- Fixed body of an eight-station lathe turret; it holds the lock and gears in oil, amid chips and coolant.
- Datum: front face and turret axis, 80 mm above the slide.
- Slide: M12 bolts 95 mm either side, 23, 55, 87, 119 and 151 back; 17 mm pin 55 toward the cut, 39 back.
- Front: toothed ring with 140 mm spigot, 22 long, and six M8 screws on a 188 circle.
- Inside: locking parts 136 mm across, to 138 back, then their 80 mm disc springs and nut, to 184 back; lay shaft 24 toward the cut and 74 up, its 47 x 14 bearing ending 159 back and its 87 mm wheel 194 back.
- Above, 72 back: stop solenoid and switches on a 93 mm plate, 85 up.
- Rear: gear case, 212 back.
- Coolant, 7 bar: G3/8 in at the side, out at the front face.
- Cut: 910 N m about the axis.
- 500 a year, no casting dies.

The body must carry 910 N m into the slide and keep oil round a lock that leaves little height. Cast iron, sand cast and then bored, suits 500 a year without dies. The mould parts on the upright mid-plane, and the rooms are cored through the front, rear and top.

- The round room is 142 mm, 3 mm clear of the 136 mm parts. That leaves 80 - 71 = 9 mm of iron above the slide. Level with the axis, the sides swell to 86 mm from it, which keeps 15 mm there.
- An 18 mm bulkhead behind the lock takes the lay shaft's 14 mm bearing.
- The feet are 22.5 mm thick under the washers. 910 N m over rows 0.19 m apart is 4.8 kN a row, about 1 kN a bolt from the torque alone.
- Slots 13 mm wide leave the bolts 0.5 mm each way, so the base can be swung about its pin in alignment.
- The solenoid's well opens upward, so it can be reached with the gear case in place.

CAD program (CadQuery, mm):

```python
"""Housing. The origin is on the turret axis, in the front face; X runs toward the cut, Y up and Z back."""

from math import cos, radians, sin, tan

import cadquery as cq

CENTRE = 80
THIRDS = (0, 120, 240)
PITCH = {4: 0.7, 5: 0.8, 6: 1, 8: 1.25, 10: 1.5, 12: 1}  # 12 stands for M12 x 1, not used here
TAP_DRILL = {4: 3.3, 5: 4.2, 6: 5, 8: 6.8, 10: 8.5, 12: 11}
GLAND_W = 2.5
GLAND_H = 1.6
FLIP = cq.Location((0, 0, 0), (1, 0, 0), 180)


def polar(r, angle, about=(0, 0)):
    return about[0] + r * cos(radians(angle)), about[1] + r * sin(radians(angle))


def mirrored(half):
    return half + [(-x, *rest) for x, *rest in reversed(half) if x]


def top(points, z=0):
    """Mouths of holes in a face that looks toward +Z."""
    return [cq.Location((x, y, z)) for x, y in points]


def under(points, z=0):
    return [place * FLIP for place in top(points, z)]


COOLANT_R = 94
HOUSING_AT = 96
CASE_AT = 308
HOUSING_L = CASE_AT - HOUSING_AT
TOP, DECK, BELLY, WALL, PAD, FOOT, FOOT_TOP = 163, 152, -56, 81, 91, 110, -55
BAND, FRONT_PAD = 86, 88  # an upright 10 mm key passes both
FLANGE_T, TOWER_L, FOOT_L = 16, 149, 174
BOLT_ROWS, BOLT_PITCH, FOOT_SLOT = 190, 32, 13  # for the lathe's M12 bolts
FOOT_SLOTS = [FOOT_L / 2 + k * BOLT_PITCH for k in range(-2, 3)]
SPOT_D, SPOT_Y, SPOT_H = 25, -57.5, 8  # flat seats for ISO 7089 M12 washers
LOCATOR = [cq.Location((55, -CENTRE, 39), (1, 0, 0), 90)], 17, 12  # H7, for the slide's locating pin
BORE_D, BORE_L, BULKHEAD_Z, CAST_STOCK = 140, 22, 159, 2.5
ROOM, WHEEL_ROOM = mirrored([(22, -43, 20), (64, -10, 20), (64, 138, 30)]), 47
WELL_AT, WELL_D, WELL_FLOOR, WELL_SEAT, LID_D, LID_T, LID_EAR, LID_SEAL = 168, 100, 85, 94, 122, 5, 15, 110
WELL = cq.Location(cq.Plane((0, TOP, WELL_AT - HOUSING_AT), (0, 0, 1), (0, 1, 0)))
WELL_BED = WELL * cq.Location((0, 0, WELL_FLOOR - TOP))
LID_SCREWS = [polar(64, a) for a in THIRDS]
EYE = (-57, -48)
RIVETS = mirrored([(21, -51), (21, 51)])
RIVET_D = 2
RATING = cq.Location(cq.Plane((0, DECK, (TOWER_L + HOUSING_L) / 2), (0, 0, 1), (0, 1, 0)))
SIDE_PORT = cq.Location((-WALL, 68, 42), (0, 1, 0), -90)
PLUG_D, PLUG_HEAD, PLUG_L, PLUG_THREAD = 47, 6, 19, 36  # M36 x 1.5
DRAIN, OIL_PLUG = cq.Location((0, -66, FOOT_L)), (10, 1, 8)  # M10 x 1, length
COOLANT_PORT = cq.Location((FRONT_PAD + 1, 44, 39), (0, 1, 0), 90)  # between two bolts
COOLANT_BOSS, G38 = 13, 16.66  # ISO 228 G3/8
PAD_HOLE = cq.Location((-FRONT_PAD, 2, 36), (0, 1, 0), -90)
WIRE_WAY = mirrored([(48, 104, 12), (48, 135, 12)])
CASE_BOLTS, CASE_DOWELS = mirrored([(40, -45), (76, 20), (72, 116)]), mirrored([(73, 40)])
FIXED_BOLTS = [polar(COOLANT_R, a) for a in (50, 75, 105, 130, 220, 320)]
FIXED_DOWELS = [polar(COOLANT_R, a) for a in (20, 200)]
SHOULDER_D = 35
PINION_BEARING = (47, 14)
LAY_PINION = (1.5, 17)
DRIVE_GEAR = (1.5, 87)
LAY_ANGLE = 72
LAY = polar(LAY_PINION[0] * (LAY_PINION[1] + DRIVE_GEAR[1]) / 2, LAY_ANGLE)
GUIDE_D = 24
GUIDE_SCREWS = [(0, -21.5), (0, 21.5)]
LOCK_SWITCHES = [(-38, 0), (38, 0)]
LEAD_D = 3
BUNDLE_D = 7
CLIPS = {"Small clip": (240, 2 * LEAD_D), "Large clip": (130, BUNDLE_D)}
POST_R = 33.5
POSTS = [polar(POST_R, angle) for angle, _ in CLIPS.values()]
PINION_ROOM = top([LAY], BULKHEAD_Z), SHOULDER_D, 46
RIVET_HOLES = [RATING * p for p in top(RIVETS)], RIVET_D, 6
SWITCH_HOLES = [WELL_BED * p for p in top(LOCK_SWITCHES)], 9, 16
STUD_ROOMS = [WELL_BED * p for p in top(POSTS)], 9, 5
GUIDE_SEAT = [WELL_BED], GUIDE_D, 19
GUIDE_HOLES = [WELL_BED * p for p in top(GUIDE_SCREWS)], 5, 20
COOLANT_WAY = [cq.Location(cq.Plane((85, 0, 0), (0, 39, -44), (13, -44, -39))) * cq.Location((0, 0, 4))], 6, 63
DRAIN_SEAT = [DRAIN * cq.Location((0, 0, 3))], 14, 3
DRAIN_THREAD, DRAIN_WAY = ([DRAIN], OIL_PLUG[0], 10), ([DRAIN], 9, 38)
COOLANT_GLAND = under([(COOLANT_R - 5, 0)]), 22, GLAND_H
LID_GLAND = (WELL * cq.Location((0, 0, -LID_T)), LID_SEAL)
SPIGOT_GLAND = [FLIP], BORE_D + 2 * GLAND_W, GLAND_H
PLUG_GLAND = [SIDE_PORT * cq.Location((0, 0, -PLUG_HEAD - 1))], PLUG_THREAD + 2 * GLAND_W, GLAND_H
FILLER = [SIDE_PORT], PLUG_THREAD - 1.5, 40
COOLANT_CORE = [COOLANT_PORT], 15.25, 21
COOLANT_THREAD = [COOLANT_PORT], G38, 13


def outline(corners):
    sketch = cq.Sketch().polygon([c[:2] for c in corners + corners[:1]])
    for x, y, r in (c for c in corners if len(c) == 3):
        sketch.reset().vertices(cq.selectors.NearestToPointSelector((x, y, 0))).fillet(r)
    return sketch.reset()


def raised(corners, length, z=0):
    return cq.Workplane("XY", origin=(0, 0, z)).placeSketch(outline(corners)).extrude(length)


def drafted(corners, length, angle, end_radius=0):
    """An outline raised along Z, with sides that lean inward."""
    solid = cq.Workplane("XY").placeSketch(outline(corners)).extrude(length, taper=angle)
    return solid.faces(">Z").edges().fillet(end_radius) if end_radius else solid


def turned(corners):
    return cq.Workplane("XZ").placeSketch(outline(corners)).revolve()


def placed(mouths, tool):
    return cq.Workplane("XY").newObject([tool.val().moved(mouth) for mouth in mouths])


def bored(mouths, d, depth):
    return placed(mouths, cq.Workplane("XY").circle(d / 2).extrude(-depth))


def drilled(mouths, d, depth, point=140):
    tip = -depth - d / 2 / tan(radians(point / 2))
    return placed(mouths, turned([(0, tip), (d / 2, -depth), (d / 2, 0), (0, 0)]))


def tapped(mouths, d, depth=None):
    """Threads are two diameters deep unless given, and drilled three pitches deeper."""
    depth = depth or 2 * d
    r, end = TAP_DRILL[d] / 2, -depth - 3 * PITCH[d]
    tip = end - r / tan(radians(70))
    return placed(mouths, turned([(0, tip), (r, end), (r, -depth), (d / 2, -depth), (d / 2, 0), (0, 0)]))


def gland(mouth, bore):
    return placed([mouth], cq.Workplane("XY").circle(bore / 2 + GLAND_W).circle(bore / 2).extrude(-GLAND_H))


def housing_body():
    """The outside of the casting, which parts on X = 0."""
    slope = tan(radians(15))
    shoulder = [(WALL, TOP - 12 / slope), (WALL - 12, TOP), (0, TOP)]
    band = [(75, -30, 4), (BAND, -23, 3), (BAND, 28, 3), (WALL, 34, 3)]

    def side(x, z=0):
        return cq.Location(cq.Plane((x, 0, z), (0, 0, 1), (-1, 0, 0)))

    def run(corners, end, start=0):
        """A section along the axis, with draft on the ends that stay as cast."""
        reach = max(c[0] for c in corners)
        lean = reach * tan(radians(1))
        low = start - lean if start > 0 else start
        high = end + lean if end < HOUSING_L else end
        span = cq.Workplane("XZ").polyline([(0, low), (reach, start), (reach, end), (0, high)]).close()
        return raised(corners, HOUSING_L).intersect(span.extrude(2 * TOP, both=True))

    bay = drafted(mirrored([(13, FOOT_TOP, 6), (13, -23, 6)]), FOOT - 76, 1, 4)
    panel = drafted([(76, 37, 3), (143, 37, 3), (143, 74, 3), (76, 74, 3)], 1.5, 30)
    cove = [(78, -10), (WALL, -10), (WALL, -1.5, 6), (88, -1.2), (88, 0), (78, 0)]
    half = (
        raised([(0, BELLY - 1.5), (75, BELLY, 5), *band, (WALL, 100), (0, 100)], HOUSING_L)
        .union(raised([(0, 100), (WALL, 100), *shoulder], TOWER_L))
        .union(raised([(0, 100), (WALL, 100), (WALL, 138, 6), (62, DECK), (0, DECK)], HOUSING_L - TOWER_L, TOWER_L))
        .union(run([(0, -CENTRE), (FOOT, -CENTRE), (FOOT, TOP - (FOOT - WALL + 12) / slope, 20), *shoulder[1:]], FLANGE_T))
        .union(run([(0, -CENTRE), (FOOT, -CENTRE), (FOOT, FOOT_TOP - 1, 2), (70, FOOT_TOP), (0, FOOT_TOP)], FOOT_L))
        # Ribs stand between the bays for the bolts
        .union(run([(70, FOOT_TOP - 3), (FOOT - 1, FOOT_TOP - 3), (FOOT - 1, FOOT_TOP + 2, 3), (BAND - 2, -22), (70, -22)], FOOT_SLOTS[-1] - 13))
        .cut(placed([side(FOOT, z) for z in FOOT_SLOTS[:-1]], bay))
        # Sloping pad, pads at both ends of the band, and a shallow panel
        .union(run([(78, 26), (BAND - 0.5, 26), (WALL + 1.5, 54, 1), (78, 56)], 194, 144))
        .union(run([(78, -20.5), (FRONT_PAD, -20, 1.5), (FRONT_PAD, 31, 1.5), (78, 31.5)], 58))
        .union(run([(70, -50), (PAD, -49, 3), (PAD, 22, 1.5), (70, 23)], HOUSING_L, HOUSING_L - 12))
        .cut(placed([side(WALL)], panel))
        .union(cq.Workplane("XZ", origin=(0, 20, HOUSING_L)).placeSketch(outline(cove)).extrude(-114))
    )
    boss = cq.Solid.makeCone(COOLANT_BOSS + 0.5, COOLANT_BOSS, 10, cq.Vector(0, 0, -10), cq.Vector(0, 0, 1))
    return half.mirror("YZ", union=True).union(cq.Workplane(obj=boss.moved(COOLANT_PORT)))


def housing_core(prints):
    """The rooms for coupling, gears and solenoid, and the way for the leads between them."""
    seat = BORE_D / 2 - CAST_STOCK
    floor = WELL_FLOOR + CAST_STOCK - TOP
    room = drafted(ROOM, HOUSING_L - BULKHEAD_Z + prints, 0, 4)
    wheel_room = cq.Workplane("XY", origin=(*LAY, BULKHEAD_Z + 10)).circle(WHEEL_ROOM)
    well = turned([(0, floor), (WELL_D / 2, floor, 5), (WELL_D / 2, prints), (0, prints)])
    return (
        turned([(0, -prints), (seat, -prints), (seat, BORE_L - 4), (71, BORE_L), (71, 141, 3), (45, 141), (45, 170), (0, 170)])
        .union(room.rotate((0, 0, 0), (0, 1, 0), 180).translate((0, 0, HOUSING_L + prints)))
        .union(wheel_room.extrude(HOUSING_L - BULKHEAD_Z - 10 + prints))
        .union(placed([WELL], well))
        .union(raised(WIRE_WAY, 100, WELL_AT - HOUSING_AT))
    )


def lid_room(play):
    return (
        cq.Workplane("XY")
        .circle((LID_D + play) / 2)
        .extrude(-LID_T)
        .union(cq.Workplane("XY").pushPoints(LID_SCREWS).circle((LID_EAR + play) / 2).extrude(-LID_T))
    )


part = housing_body()
for y, width, height in ((-CENTRE, FOOT_SLOT, CENTRE + SPOT_Y), (SPOT_Y, SPOT_D, SPOT_H)):
    part = part.cut(
        cq.Workplane("XZ", origin=(0, y, 0))
        .pushPoints(mirrored([(FOOT, z) for z in FOOT_SLOTS]))
        .slot2D(2 * FOOT - BOLT_ROWS + width, width)
        .extrude(-height)
    )

part = (
    part.cut(bored(*LOCATOR))
    .cut(drilled(*RIVET_HOLES))
    # Rooms and seats
    .cut(housing_core(1))
    .cut(bored([FLIP], BORE_D, BORE_L))
    .cut(bored(*SPIGOT_GLAND))
    .cut(bored(top([LAY], BULKHEAD_Z), *PINION_BEARING))
    .cut(bored(*PINION_ROOM))
    .cut(tapped(under(FIXED_BOLTS) + top(CASE_BOLTS, HOUSING_L), 8))
    .cut(drilled(under(FIXED_DOWELS) + top(CASE_DOWELS, HOUSING_L), 8, 12))
    # Solenoid well
    .cut(placed([WELL], lid_room(1)))
    .cut(bored([WELL], WELL_SEAT, TOP - WELL_FLOOR))
    .cut(bored(*GUIDE_SEAT))
    .cut(gland(*LID_GLAND))
    .cut(bored(*SWITCH_HOLES))
    .cut(drilled(*STUD_ROOMS))
    .cut(tapped(*GUIDE_HOLES))
    .cut(tapped([WELL * p for p in top(LID_SCREWS, -LID_T)], 5))
    .cut(tapped([WELL * p for p in top([EYE])], 10))
    # Side plug, drain and coolant way
    .cut(bored([SIDE_PORT], PLUG_D + 1, PLUG_HEAD + 1))
    .cut(bored([SIDE_PORT], PLUG_THREAD, PLUG_L + 4))
    .cut(bored(*FILLER))
    .cut(bored(*PLUG_GLAND))
    .cut(bored(*DRAIN_SEAT))
    .cut(bored(*DRAIN_THREAD))
    .cut(drilled(*DRAIN_WAY))
    .cut(tapped([PAD_HOLE], 5, 8))
    .cut(bored(*COOLANT_THREAD))
    .cut(drilled(*COOLANT_CORE))
    .cut(drilled(*COOLANT_WAY, 118))
    .cut(bored(*COOLANT_GLAND))
)

result = part
```
